We carry a 160 g action camera on top of a quadcopter's nose. I need the mount that joins it to the deck and takes out some of the vibration. At full throttle it sees 12 N.

The camera has the standard two fingers, about 3 mm thick, which go into 3.2 mm gaps either side of a 3 mm middle prong. A 5 mm thumb screw clamps them, and the mount must supply its thread.

From the frame centre, nose at -y, four M3 screws are available at (±13, -69.3) and (±14.6, -25.7). They also hold a stiff 2 mm plate, up to 35.2 mm wide and reaching from about y = -74 to -19.5, that lies over the mount's base. Its opening is 21.2 mm wide from y = -56.8 to -38.4, and narrows to 7 mm wide at y = -61.2 and -34. Build quantity is 800 a year.

A soft mount damps vibration but tears at screw heads, so I let the stiff plate do the clamping. The base is a 2 mm TPU flange that spreads under the whole plate and shows 0.5 mm round its rim. The four screws pass through it in 3.4 mm holes.

Three prongs rise through the plate's opening at y = -47.6, with the pivot 8 mm above the flange. The middle prong is 3 mm thick with 3.2 mm gaps, as the camera asks. Its foot is 24.4 mm long, close to the opening's full length, to steady the camera fore and aft.

One outer prong is 3.5 mm thick. The other is 4.7 mm and holds a standard steel M5 nut, pressed 3.5 mm deep into a hexagon 0.2 mm under size.

It is injection moulded. The prongs have only 0.5 degrees of draft, measured from pivot height, so the gaps are right where the fingers are clamped. A 0.5 mm radius at the prong roots eases the bending there.

The model, in build123d:

```python
"""Camera mount."""

from build123d import *

FLANGE_T = 2
M3_MOULDED_HOLE = 3.4
CORNER_R = 1.2
SQUEEZE = 0.1  # by which a soft face is drawn into what it grips
MID_POST_X, MID_POST_Y = 14.6, 25.7
NOSE_POST_X, NOSE_POST_Y = 13, -69.3
NOSE_EDGE = [(14.7, -30.2), (14.7, -60), (17.2, -62.5), (17.2, -70.2), (11.2, -74), (6, -67.5)]
CLAMP_HALF = [(4.6, -28.7), (8, -26.2), (8, -22.8), (10.8, -19.5), (14.6, -19.5), (17.6, -22.2), (17.6, -27.6), *NOSE_EDGE]
MOUNT_Y = -47.6
FLANGE_RIM = 0.5
PIVOT_H = 8
PIVOT_HOLE = 5.3
PRONG_T, PRONG_SPACE, OUTER_PRONG_T = 3, 3.2, 3.5  # at the pivot
PRONG_DRAFT, PRONG_ROOT_R = 0.5, 0.5
MIDDLE_PRONG = [(12.2, 0, 0), (12.1, 3.8, 1), (2.8, 15.2, 3)]
OUTER_PRONG = [(7.6, 0, 0), (6.9, 10.2, 2), (3.5, 13.6, 2)]
NUT_PRONG_T, NUT_DEPTH = 4.7, 3.5  # the far prong holds the nut for the camera's thumb screw
NUT_FLATS = 8


def pair(x, y):
    return [(-x, y), (x, y)]


def flipped(corners):
    return [(-x, *rest) for x, *rest in reversed(corners)]


def whole(half):
    """The corners of an outline that is the same on both sides of x = 0."""
    return half + flipped([corner for corner in half if corner[0]])


def profile(corners, radius=CORNER_R):
    """A flat shape with rounded corners; a corner's third number is a radius of its own."""
    points = [corner[:2] for corner in corners]
    if sum(a[0] * b[1] - b[0] * a[1] for a, b in zip(points, points[1:] + points[:1])) < 0:
        points.reverse()
    radii = {corner[:2]: (*corner, radius)[2] for corner in corners}
    with BuildSketch() as shape:
        Polygon(*points, align=None)
        for r in sorted(set(radii.values()) - {0}):
            vertices = shape.vertices()
            fillet([vertices.sort_by_distance(point)[0] for point in points if radii[point] == r], r)
    return shape.sketch


MID_POSTS = pair(MID_POST_X, -MID_POST_Y) + pair(MID_POST_X, MID_POST_Y)
NOSE_POSTS = pair(NOSE_POST_X, NOSE_POST_Y)
CLAMP_SCREWS = NOSE_POSTS + MID_POSTS[:2]
NUT_PLANE = Plane((PRONG_T / 2 + PRONG_SPACE + NUT_PRONG_T - NUT_DEPTH, MOUNT_Y, FLANGE_T + PIVOT_H), x_dir=(0, 1, 0), z_dir=(1, 0, 0))

inner = PRONG_T / 2 + PRONG_SPACE
side = Plane((0, MOUNT_Y, FLANGE_T), x_dir=(0, 1, 0), z_dir=(1, 0, 0))
prongs = ((OUTER_PRONG, -inner - OUTER_PRONG_T, OUTER_PRONG_T), (MIDDLE_PRONG, -PRONG_T / 2, PRONG_T), (OUTER_PRONG, inner, NUT_PRONG_T))
with BuildPart() as mount:
    with BuildSketch():
        add(profile(whole(CLAMP_HALF)))
        offset(amount=FLANGE_RIM)
    extrude(amount=FLANGE_T)
    for half, x, thickness in prongs:
        with BuildSketch(side.offset(x)):
            add(profile(whole(half)))
        extrude(amount=thickness)
    draft(mount.faces().filter_by(Axis.X).filter_by_position(Axis.Z, FLANGE_T, 2 * PIVOT_H), Plane.XY.offset(FLANGE_T + PIVOT_H), PRONG_DRAFT)
    flange_top = mount.faces().filter_by(Plane.XY).filter_by_position(Axis.Z, FLANGE_T, FLANGE_T)[0]
    fillet(flange_top.inner_wires().edges(), PRONG_ROOT_R)
    with Locations(CLAMP_SCREWS):
        Hole(M3_MOULDED_HOLE / 2)
    with Locations(side * Pos(0, PIVOT_H)):
        Hole(PIVOT_HOLE / 2)
    with BuildSketch(NUT_PLANE):
        RegularPolygon(NUT_FLATS / 2 - SQUEEZE, 6, major_radius=False)
    extrude(amount=NUT_PRONG_T, mode=Mode.SUBTRACT)

result = mount.part
```
